- Job: carry the raised tail of a toy robot above and behind its controller.
- Datum: on the robot's centre line, in the plane where the tail's two feet sit, at their row of screws. Rear is positive.
- Feet: M4 screws at 24 and 32 mm to each side. Each foot reaches from 4 mm ahead of the row to 20 mm behind it, and out to 36 mm.
- Below: a bracket with two upright legs, inner faces 88 mm apart, with M4 holes 38 mm down, at −24 and −8 mm.
- The controller, 74 mm wide, ends at −26.5 and lifts straight up. Its supply plug reaches back to −15. Leads rise behind it.
- Load: 20 N up on the tail, 63 mm ahead of the row.
- Other parts on an 8 mm hole grid should fit too.
- 20,000 a year, handled by children.

The tail needs a flat seat, 38 mm above the screws in two legs that stand 88 mm apart. A bridge does this in one piece: a top with two cheeks bent down between the legs. It is 2 mm 5052-H32, which takes the 2 mm bend radius, blanked and bent because the outline and some sixty holes come from one die set.

The top starts 4 mm ahead of the screw row, behind the supply plug, so the controller lifts out and its plugs can be reached. Only the cheeks run further forward, down to the bracket's screws.

The bends are 24 mm long, exactly the length over which the feet bear, so the tail's tipping moment goes straight into the cheeks. There it is 20 N × 47 mm about the middle of the screws. Shared by two cheeks with screws 16 mm apart, that makes 29 N a screw, and the lift itself adds 5 N.

Holes are 4.2 mm on the 8 mm grid. Each cheek also has two slanted slots.

CAD program (build123d, mm):

```python
"""Rear plate. A bridge on two slotted cheeks; its origin is the middle of the top's front edge."""

from build123d import *

GRID = 8  # toy-brick pitch
EDGE = GRID / 2
HOLE_D = 4.2
SHEET = 2
BEND_R = 2
CORNER_R = 2
BEAM = 8
BEAM_X = 40
FRAME_X = BEAM_X + BEAM / 2
REAR_H, REAR_TOP_FRONT, REAR_CHEEK_W, REAR_TOP_L = 38, 28, 24, 32
REAR_SLOTS = (((17, 7), (29.5, 18)), ((30.5, 7), (42, 17)))


def outline(points, radius=0):
    """A polygon with round corners; a point may name its own radius as a third number."""
    area = sum(a[0] * b[1] - a[1] * b[0] for a, b in zip(points, [*points[1:], points[0]]))
    with BuildSketch() as shape:
        Polygon(*[p[:2] for p in points[::1 if area > 0 else -1]], align=None)
        for p in points:
            if r := p[2] if len(p) > 2 else radius:
                fillet(shape.vertices().sort_by_distance((*p[:2], 0))[0], r)
    return shape.sketch


def both_sides(half):
    return [*half, *[(-p[0], *p[1:]) for p in reversed(half) if p[0]]]


def row(count, pitch=GRID):
    return [(i - (count - 1) / 2) * pitch for i in range(count)]


def flange(plane, points, holes=(), t=SHEET, hole_d=HOLE_D):
    """A flat, perforated leg of a sheet piece."""
    with BuildSketch() as leg:
        add(outline(points, CORNER_R))
        if holes:
            with Locations(*holes):
                Circle(hole_d / 2, mode=Mode.SUBTRACT)
    extrude(plane * leg.sketch, t, dir=plane.z_dir)


def bend(plane, origin, heading, x0, x1, angle):
    """Bends the sheet that lies on plane, from origin on toward heading; gives the plane of the next leg."""
    start = plane.location * Pos(*origin) * Rot(0, 0, heading - 90)
    pivot = SHEET + BEND_R if angle > 0 else -BEND_R
    section = start * Face(Wire.make_polygon([(x0, 0, 0), (x1, 0, 0), (x1, 0, SHEET), (x0, 0, SHEET)]))
    revolve(section, Axis((0, 0, pivot), (angle, 0, 0)).located(start), abs(angle))
    return Plane(start * Pos(0, 0, pivot) * Rot(angle, 0, 0) * Pos(0, 0, -pivot))


flat, drop = FRAME_X - SHEET - BEND_R, REAR_H - SHEET - BEND_R
rear = REAR_TOP_FRONT + REAR_CHEEK_W
cheek = [(rear, drop, 0), (rear, 20.5), (26, -EDGE), (-EDGE, -EDGE), (-EDGE, 28), (3.5, 28), (10.5, 18), (19.5, 18), (REAR_TOP_FRONT, 26), (REAR_TOP_FRONT, drop, 0)]
cheek_holes = [(i * GRID, j * GRID) for i, j in ((0, 0), (1, 0), (2, 0), (3, 0), (0, 1), (1, 1), (0, 2), (0, 3), (4, 3), (5, 3), (6, 3))]
top = Plane((0, 0, -SHEET))
with BuildPart() as plate:
    flange(top, both_sides([(flat, 0, 0), (flat, REAR_CHEEK_W, 0), (flat - SHEET, REAR_CHEEK_W + SHEET, 1), (flat - SHEET, REAR_TOP_L)]),
           [(x, EDGE + k * GRID) for x in row(9) for k in range(4)])
    for side in (1, -1):
        leg = bend(top, (side * flat, 0), 90 - 90 * side, 0, -side * REAR_CHEEK_W, -90)
        place = lambda p: (side * (REAR_TOP_FRONT - p[0]), drop - p[1], *p[2:])
        flange(leg, [place(p) for p in cheek], [place(p) for p in cheek_holes])
        with BuildSketch(leg):
            for a, b in REAR_SLOTS:
                SlotCenterPoint((Vector(place(a)) + Vector(place(b))) / 2, place(b), HOLE_D)
        extrude(amount=SHEET, mode=Mode.SUBTRACT)

result = plate.part
```
